The robot's electronics are wired on the bench and go in as one rack of about 1 kg. You have its base, which lies on the tub's aluminium floor and passes the motor driver's heat into it.

Origin: floor, midline, under the drive axle; x forward, mm. M4 fixings, upward:
- driver: x 39 and 73, y ±63
- contactor: x −22, y 29 and 79
- inertial unit: x −22, y −32 and 12
- four posts: x −56 and 73, y ±78

Two headed studs stand on the floor at (−56, ±40), neck 5, head 8, with 1.7 under the head. M5 threads lie in the floor at (120, ±78).

Once the battery ahead and its tray are lifted out, the only way out is forward, as far as a bulkhead at x 277, then up through a hatch from x 78 to 368, y ±88. The floor is free from x −75 to 130. Jolts reach 5 g. Dry inside; 300 a year.

Heat and the way out shape this part. It stays a flat, bare sheet of 5052-H32, because paint would slow the heat. At 1.5 mm it slips under the studs' heads with 0.2 mm to spare.

It is 172 mm wide, 2 mm clear of the hatch on either side, and 192 mm long. Drawn forward by 147 mm it lies from x 83 to 275, wholly under the opening.

Two slots, 5.3 mm wide and open to the rear edge, run onto the studs, with flared mouths because nobody can see them from the hatch. Only the two front screws, within reach, need undoing. In a 5 g jolt the rack pulls with about 50 N, shared by four points.

Twelve self-clinching M4 studs hold modules and posts. Their heads sit flush, so the underside stays flat on the floor. Laser cutting makes every hole and slot in one go, and tumbling takes off the burrs.

The model, in CadQuery:

```python
"""Power tray. Here z counts from the road, 103 mm below the floor that the tray lies on; x and y are the brief's."""

import cadquery as cq

SIDES = (-1, 1)  # right, left
CLEAR = {3: 3.4, 4: 4.5, 5: 5.5, 6: 6.6}
TUB_T = 3
FLOOR_Z = 100
FLOOR_TOP = FLOOR_Z + TUB_T
HATCH_HALF = 88
POWER_T = 1.5
POWER_X = (-64, 128)
POWER_HALF = HATCH_HALF - 2
POWER_TOP, KEYHOLE = FLOOR_TOP + POWER_T, (5, 8)  # neck, head
DRIVER_X = 80
CONTACTOR = (-22, 54)
IMU = (-22, -10)


def corners(centre, half):
    return [(centre[0] + i * half[0], centre[1] + j * half[1]) for i in SIDES for j in SIDES]


KEYHOLES = [(POWER_X[0] + 8, s * 40) for s in SIDES]
DRIVER_HOLES = corners((-24, 0), (17, 63))
CONTACTOR_HOLES = [(0, -25), (0, 25)]
IMU_HOLES = [(0, -22), (0, 22)]
POWER_UNITS = (((DRIVER_X, 0), DRIVER_HOLES), (CONTACTOR, CONTACTOR_HOLES), (IMU, IMU_HOLES))
MODULE_NUTS = [(c[0] + x, c[1] + y) for c, holes in POWER_UNITS for x, y in holes]
POSTS = [(x, s * 78) for x in (-56, 73) for s in SIDES]
POWER_SCREWS = [(POWER_X[1] - 8, s * 78) for s in SIDES]
POWER_STUDS = MODULE_NUTS + POSTS

(x0, x1), r = POWER_X, KEYHOLE[0] / 2 + 0.15
tray = (
    cq.Workplane("XY", origin=(x0, 0, FLOOR_TOP))
    .box(x1 - x0, 2 * POWER_HALF, POWER_T, centered=(False, True, False))
    .edges("|Z")
    .fillet(5)
)

for x, y in KEYHOLES:  # open slots with a lead-in
    slot = (
        cq.Workplane("XY", origin=(0, 0, FLOOR_TOP))
        .polyline([(x0, y - r - 4), (x0 + 4, y - r), (x + r, y - r), (x + r, y + r), (x0 + 4, y + r), (x0, y + r + 4)])
        .close()
        .extrude(POWER_T)
        .edges("|Z and >X")
        .fillet(2)
    )
    tray = tray.cut(slot)

tray = (
    tray.faces(">Z")
    .workplane(origin=(0, 0, POWER_TOP))
    .pushPoints(POWER_STUDS)
    .hole(4)
    .faces(">Z")
    .workplane(origin=(0, 0, POWER_TOP))
    .pushPoints(POWER_SCREWS)
    .hole(CLEAR[5])
)

result = tray
```
